- Carries the pivot and spring of a latch on a switch's sheet-steel cover, and lets a padlock block the latch.
- Datum: the cover's top face below the pivot, in the latch's mid-plane; x towards the cover's free edge, where the flat ends at 8.7.
- The latch is 2.5 mm plate and turns 6° on a shoulder screw, 27.5 mm above the cover. The shoulder is 3 mm long and seats at y −1.5; its thread is M4.
- A coil spring, 4.4 mm bore and 6 outside, lies along x from −30 to −46, 7.5 mm above the cover, and pushes with 15 N.
- A 6 mm padlock shackle passes along y at x −20, 11.5 mm below the pivot.
- Keep clear a slot in the cover, x −2.6 to 3.4, y ±11, and the catch that stands up through it, 19 mm wide and 17.5 mm above the shut cover.
- The latch can pull the pivot towards the cover with 150 N. Switched off, it stands on the catch, and 200 N pushed on the cover's handle then drives the pivot away from the cover with about 200 N. 3,000 a year.

Pivot, spring and padlock all need a fixed place beside the latch, so one folded plate provides them. It is 2.5 mm S355 in its cold-forming grade, which takes bends of one thickness, laser cut and bent on a brake.

The foot lies flat on the cover to one side of the latch and steps round the slot. It offers a long area for spot welds, which work in tension, as the latch acts at least 6.5 mm beyond the foot's edge. Its pull presses that edge down and lifts the far one; its push lifts the near edge and bears down on the far one. With the welds along y −17, 9 mm from the far edge, the push loads them with 200 x 26 / 9 = 580 N in all. Even one sound spot weld in the cover's 1.5 mm sheet holds over 1,000 N in tension.

A cheek rises from it with its face at y −1.5, where the screw's shoulder seats. A 4.2 mm hole passes the M4 thread. The padlock's hole is 6.5 mm, as close to the shackle as is practical, because any play there lets a locked latch turn.

A second upright, 8 mm wide and 15 high, takes the spring's push. Its 3 mm tang enters the coil; at 3 x 2.5 mm it measures 3.9 mm across corners, inside the 4.4 mm bore.

The part in build123d (millimetres):

```python
"""Latch bracket. A foot on the cover, round the catch's slot, with a cheek for the latch's pivot and a post for its spring."""

from build123d import *

LENGTH = 340
HEIGHT = 95
SHEET = 1.5
PLATE = 2.5
CATCH_W = 19
CATCH_X = LENGTH - SHEET - PLATE
CATCH_SLOT = (6, CATCH_W + 3)
LOCK_AT, LOCK_HOLE = (-20, -11.5), 6.5  # from the pivot; a 6 mm shackle through latch and bracket locks the switch off
LATCH_AT = Vector(CATCH_X + PLATE / 2, 124)
LATCH_BOSS = 8
LATCH_FRONT = -10
LATCH_HEEL = -30
LATCH_UP = LATCH_AT.Y - HEIGHT - SHEET
SHOULDER_L = 3
LATCH_HOLE = 4.2
CHEEK_W, POST_W, POST_H, LATCH_FOOT = 16, 8, 15, 26
SPRING_L = 16
SPRING_ARM = 20
TANG = 3
RIGHT = (Align.MIN, Align.CENTER)


def bent(t, first, bends, both=False):
    """Section of a bent strip that starts along +x and lies on y = 0; both: with its mirror image."""
    with BuildSketch() as section:
        with BuildLine():
            run = Line((0, 0), (first, 0))
            for angle, radius, straight in bends:
                run = JernArc(run @ 1, run % 1, radius + t * (angle > 0), angle)
                run = Line(run @ 1, run @ 1 + (run % 1) * straight)
            offset(amount=t, side=Side.LEFT)
        make_face()
        if both:
            mirror(about=Plane.YZ)
    return section.sketch


t = PLATE
post, edge = LATCH_HEEL - SPRING_L, -SHOULDER_L / 2 - 3 * t
with BuildPart() as bracket:
    with BuildSketch() as foot:
        with Locations((post - POST_W, -LATCH_FOOT)):
            Rectangle(LATCH_FRONT - post + POST_W, LATCH_FOOT + edge, align=Align.MIN)
            Rectangle(LATCH_BOSS - post + POST_W, LATCH_FOOT - CATCH_SLOT[1] / 2, align=Align.MIN)
        fillet(foot.vertices().group_by(Axis.X)[-1], 3)
    extrude(amount=t)
    for x, width, face, height in (LATCH_FRONT, CHEEK_W, -SHOULDER_L / 2, LATCH_UP), (post, POST_W, t / 2, POST_H):
        with BuildSketch(Plane.YZ.offset(x)), Locations((edge, 0)):
            add(bent(t, face - edge - 2 * t, [(90, t, height - 2 * t)]))
        extrude(amount=-width)
    with BuildSketch(Plane.XZ.offset(SHOULDER_L / 2)), Locations((LATCH_FRONT - CHEEK_W, LATCH_UP)):
        SlotOverall(LATCH_BOSS - LATCH_FRONT + CHEEK_W, 2 * LATCH_BOSS, align=RIGHT)
    with BuildSketch(Plane.XZ.offset(-t / 2)), Locations((post, LATCH_UP - SPRING_ARM)):
        Rectangle(2 * TANG, TANG)
    extrude(amount=t)
    with Locations(Plane.XZ), Locations((0, LATCH_UP)):
        Hole(LATCH_HOLE / 2)
        with Locations(LOCK_AT):
            Hole(LOCK_HOLE / 2)

result = bracket.part
```
